A server power supply's open-topped steel case needs a lid that goes on quickly and lets in 3.0 l/s of cooling air at the inner end. Measure x right, y inward and z up from the bottom centre of the outer end. The finished top is at z 40 to y 64, then z 38 to y 336. The case walls are 74 mm apart inside up to y 69.5; from y 70.7 to 334 their upper rims are 74 mm apart outside, and the lid may be 76 mm wide there. Each rim has L slots, z 30.2 to 31.6, with closed front ends at y 90.2, 172.2 and 254.2, and 8.8 mm mouths starting 9.3 mm behind those ends. M3 threads lie under z 39.2 at (−10.5, 5.1) and (−32.7, 50.5). A fan fills the height where x exceeds −5 and y is below 29. A socket needs the end open below z 16. We need 100,000 a year.

The lid bears no pull, so 0.8 mm galvanised steel is enough, stamped in a progressive die. Its front lies between the walls with 0.25 mm each side, then steps down 2 mm at 60°. From there, skirts lie outside the rims, flush with the 76 mm width.

Three hooks a side, each 7.5 mm long, drop through the slot mouths and slide 9 mm forward. Two countersunk screws at the front then stop the lid from sliding back. The corner over the fan is cut out.

The inner end turns down to z 16.5, which leaves the socket free. Fourteen slots, 3 mm wide at 5.1 mm pitch, run up this flange and around the bend into the roof. On the flange alone they open about 800 mm², so 3.0 l/s passes at roughly 4 m/s.

The part in FreeCAD (millimetres):

```python
"""Cover."""

import FreeCAD as App
import Part
from FreeCAD import Vector
from math import radians, sin, tan

WIDTH, HEIGHT, LENGTH, LOW = 76, 40, 336, 38  # LOW: height of the long part, behind the step
FAN = 40
FAN_DEPTH = 28
BASE_T, PANEL_T, COVER_T = 1, 1, 0.8  # gauges
SIDE = WIDTH / 2
INSIDE = SIDE - BASE_T
RELIEF, CORNER = 1.2, 0.5
STEP_Y, STEP_ANGLE, SKIRT_Y, SKIRT_Z = 64.2, 60, 70.7, 31
RIM_END = 334
HOOKS_Y, HOOK_LENGTH, HOOK_Z, HOOK_REACH = (91, 173, 255), 7.5, 30.8, 2.8
TAB_Y = (45.5, 55.5)
VENTS, VENT_PITCH, VENT_WIDTH, VENT_Y, VENT_Z, FLANGE_Z = 14, 5.1, 3, 330.8, 18.6, 16.5
COVER_HALF, HEAD_HALF = INSIDE - 1, INSIDE - 0.25
FAN_X = 15.1
BAY_X, BAY_Y = FAN_X - FAN / 2 - 0.4, PANEL_T + FAN_DEPTH + 0.6  # inner corner of the cut-out for the fan
CSK = 5.1
CSK_HOLE = 4
COVER_SCREWS = ((-10.5, 5.1), (-32.7, sum(TAB_Y) / 2))


def both_sides(half):
    """The corners of the right half, with their mirror image before them."""
    return [(-u, *rest) for u, *rest in reversed(half)] + half


SKIRT_X = SIDE - COVER_T / 2
ROOF_Z = LOW - COVER_T / 2
COVER_LINE = [(0, HEIGHT - COVER_T / 2), (STEP_Y, HEIGHT - COVER_T / 2), (STEP_Y + (HEIGHT - LOW) / tan(radians(STEP_ANGLE)), ROOF_Z),
              (LENGTH - COVER_T / 2, ROOF_Z), (LENGTH - COVER_T / 2, FLANGE_Z)]
SKIRT_LINE = both_sides([(SKIRT_X, ROOF_Z), (SKIRT_X, SKIRT_Z)])
HOOK_LINE = both_sides([(SKIRT_X, ROOF_Z), (SKIRT_X, HOOK_Z), (SKIRT_X - HOOK_REACH, HOOK_Z)])
HOOK_ROOT = HOOK_Z + 2.2 * COVER_T
COVER_HEAD = [  # x, y: the raised front of the cover, which lies between the walls
    (-COVER_HALF, SKIRT_Y - RELIEF), (-HEAD_HALF, SKIRT_Y - RELIEF), (-HEAD_HALF, 0, CORNER), (BAY_X, 0, CORNER),
    (BAY_X, BAY_Y, CORNER), (HEAD_HALF, BAY_Y, CORNER), (HEAD_HALF, SKIRT_Y - RELIEF), (COVER_HALF, SKIRT_Y - RELIEF)]


def outline(corners):
    """A polygon; corners with a third number are rounded to that radius."""
    points = [Vector(*c[:2]) for c in corners]
    rounds = []  # start, middle and end of the arc at each corner
    for corner, before, p, after in zip(corners, points[-1:] + points, points, points[1:] + points[:1]):
        if len(corner) < 3:
            rounds.append((p, p, p))
            continue
        radius = corner[2]
        back, ahead = (before - p).normalize(), (after - p).normalize()
        half = back.getAngle(ahead) / 2
        setback = radius / tan(half)
        middle = p + (back + ahead).normalize() * (radius / sin(half) - radius)
        rounds.append((p + back * setback, middle, p + ahead * setback))
    edges = []
    for corner, (start, middle, end), following in zip(corners, rounds, rounds[1:] + rounds[:1]):
        if len(corner) == 3:
            edges.append(Part.Arc(start, middle, end).toShape())
        edges.append(Part.LineSegment(end, following[0]).toShape())
    return Part.Face(Part.Wire(edges))


def bent(line, thickness):
    """The section of a sheet that is bent along its middle line."""
    points = [Vector(*p) for p in line]
    runs = [(b - a).normalize() for a, b in zip(points, points[1:])]
    left, right = [], []
    for p, d, e in zip(points, runs[:1] + runs, runs + runs[-1:]):
        reach = thickness / 2 / (1 + d.dot(e))
        du, dv = -(d.y + e.y) * reach, (d.x + e.x) * reach
        turn = d.cross(e).z
        inner, outer = (thickness,), (2 * thickness,)  # bend radii
        if turn == 0:  # an end of the sheet
            inner = outer = ()
        left.append((p.x + du, p.y + dv, *(inner if turn > 0 else outer)))
        right.append((p.x - du, p.y - dv, *(outer if turn > 0 else inner)))
    return outline(left + right[::-1])


def across(face, y):
    """The face, stood up in the x, z plane at y."""
    face.Placement = App.Placement(Vector(0, y, 0), App.Rotation(Vector(1, 0, 0), 90))
    return face


def slot(tip, end):
    """A vent along the second axis, round at its tip and square at its end."""
    r = VENT_WIDTH / 2
    arc = Part.Arc(Vector(-r, tip + r), Vector(0, tip), Vector(r, tip + r)).toShape()
    sides = Part.makePolygon([Vector(r, tip + r), Vector(r, end), Vector(-r, end), Vector(-r, tip + r)])
    return Part.Face(Part.Wire([arc] + sides.Edges))


section = bent(COVER_LINE, COVER_T)
section.Placement = App.Placement(Vector(-SIDE, 0, 0), App.Rotation(Vector(1, 1, 1), 120))  # into the y, z plane
cover = section.extrude(Vector(WIDTH, 0, 0))
cover = cover.common(
    outline([*COVER_HEAD, (COVER_HALF, LENGTH), (-COVER_HALF, LENGTH)]).extrude(Vector(0, 0, HEIGHT))
)
cover = cover.fuse(across(bent(SKIRT_LINE, COVER_T), RIM_END).extrude(Vector(0, SKIRT_Y - RIM_END, 0)))

cover = cover.cut([
    Part.makeBox(WIDTH, HOOK_LENGTH + 2 * COVER_T, HOOK_ROOT, Vector(-SIDE, y - COVER_T, 0))
    for y in HOOKS_Y
])
for y in HOOKS_Y:
    cover = cover.fuse(across(bent(HOOK_LINE, COVER_T), y).extrude(Vector(0, HOOK_LENGTH, 0)))
cover = cover.removeSplitter()

vents_x = [(i - (VENTS - 1) / 2) * VENT_PITCH for i in range(VENTS)]
roof_vent = slot(VENT_Y, LENGTH + COVER_T).translated(Vector(0, 0, LOW)).extrude(Vector(0, 0, -2 * COVER_T))
cover = cover.cut([roof_vent.translated(Vector(x, 0, 0)) for x in vents_x])
back_vent = across(slot(VENT_Z, LOW + COVER_T), LENGTH).extrude(Vector(0, -2 * COVER_T, 0))
cover = cover.cut([back_vent.translated(Vector(x, 0, 0)) for x in vents_x])

csk_depth = (CSK - CSK_HOLE) / 2
for x, y in COVER_SCREWS:
    hole = Part.makeCylinder(CSK_HOLE / 2, 2 * COVER_T, Vector(x, y, HEIGHT - 2 * COVER_T))
    sink = Part.makeCone(CSK_HOLE / 2, CSK / 2, csk_depth, Vector(x, y, HEIGHT - csk_depth))
    cover = cover.cut(hole).cut(sink)

result = cover.removeSplitter()
Part.show(result)
```
